- Closes one side of a robot's forearm, over belt and pulleys on the left, over motor and coiled leads on the right. Two per arm, 240 a year.
- Datum: wrist pitch axis and the outer face of the fork's cheek, 26 mm from the forearm's middle; y runs rearward.
- Contents: up to 7.2 mm off the face and 26.5 mm to each side of the centre line, from y = −26.5 rearward.
- Cheek: rounded nose reaching to y = −36; M2.5 threads at y = −12, 48, 108 and 168, each 31 mm above and below the centre line.
- Next link: begins at y = 175. It is 70 mm wide and 78 mm high, with its long edges cut from 12.5 mm in on top to 10.5 mm down the side. The cover should continue this shape.
- Students touch it; leads rub lightly on its inside.

Left and right hold different things, yet both fit the same envelope. I make the cover symmetrical about its centre line, so one piece turned over serves both sides.

The next link's side is 9 mm outside the cheek, and the contents take 7.2 mm of that. This leaves a wall of 1.6 mm over a pocket 7.4 mm deep. The pocket is 54 mm high with a round front end of 27 mm radius, 0.5 mm more than the contents need.

Above and below the pocket the cover stays solid. These bands stiffen the thin wall and take the eight screws, whose heads clamp 1.8 mm above the cheek. Outside, the cut edges of the next link run on to a nose rounded by 6 mm.

PA12 powder printing makes the thin wall and the sloping sides in one go, without a tool. The outside is painted.

The part in CadQuery (millimetres):

```python
"""Fork cover. The right one; the left one is the same piece turned over.
x = 0 is the forearm's middle, so the cheek's outer face lies at x = 26; y and z start at the wrist pitch axis."""

import cadquery as cq

SEAM = 0.4
CLEAR = {2: 2.4, 2.5: 2.9, 3: 3.4, 4: 4.5, 5: 5.5}
BLOCK_HIGH = 39
FORE_HALF = 35
FORE_FLAT = 22.5
FORE_SIDE = 28.5
CHEEK_OUT = 26
NOSE = -36
NOSE_CORNER = -23
FORK_END = 175
NOSE_FILLET = 6
COVER_SCREWS_Y, COVER_SCREW_Z, COVER_WALL, COVER_ROOM, COVER_GRIP = (-12, 48, 108, 168), 31, 1.6, 27, 1.8


def forearm_section(length):
    half = [(FORE_FLAT, BLOCK_HIGH), (FORE_HALF, FORE_SIDE), (FORE_HALF, -FORE_SIDE), (FORE_FLAT, -BLOCK_HIGH)]
    return cq.Workplane("XZ").polyline(half + [(-x, z) for x, z in half[::-1]]).close().extrude(length, both=True)


def forearm_bar(x0, x1, end):
    """A slice of the forearm's eight-sided bar with its blunt nose."""
    return (
        cq.Workplane("YZ", origin=(x0, 0, 0))
        .moveTo(NOSE_CORNER, BLOCK_HIGH + 1)
        .threePointArc((NOSE, 0), (NOSE_CORNER, -BLOCK_HIGH - 1))
        .lineTo(end, -BLOCK_HIGH - 1)
        .lineTo(end, BLOCK_HIGH + 1)
        .close()
        .extrude(x1 - x0)
        .edges("|X")
        .edges("<Y")
        .fillet(12)
        .intersect(forearm_section(2 * FORK_END))
    )


COVER_POINTS = [(y, z) for y in COVER_SCREWS_Y for z in (COVER_SCREW_Z, -COVER_SCREW_Z)]

part = forearm_bar(CHEEK_OUT, FORE_HALF + 1, FORK_END - SEAM)
part = part.faces(">X").edges("%CIRCLE").fillet(NOSE_FILLET)

room_end = FORK_END - SEAM - COVER_WALL
room = (
    cq.Workplane("YZ", origin=(CHEEK_OUT, 0, 0))
    .moveTo(0, COVER_ROOM)
    .threePointArc((-COVER_ROOM, 0), (0, -COVER_ROOM))
    .lineTo(room_end, -COVER_ROOM)
    .lineTo(room_end, COVER_ROOM)
    .close()
    .extrude(FORE_HALF - COVER_WALL - CHEEK_OUT)
)

result = (
    part.cut(room)
    .copyWorkplane(cq.Workplane("YZ", origin=(FORE_HALF, 0, 0)))
    .pushPoints(COVER_POINTS)
    .cboreHole(CLEAR[2.5], 5.2, FORE_HALF - CHEEK_OUT - COVER_GRIP)
)
```
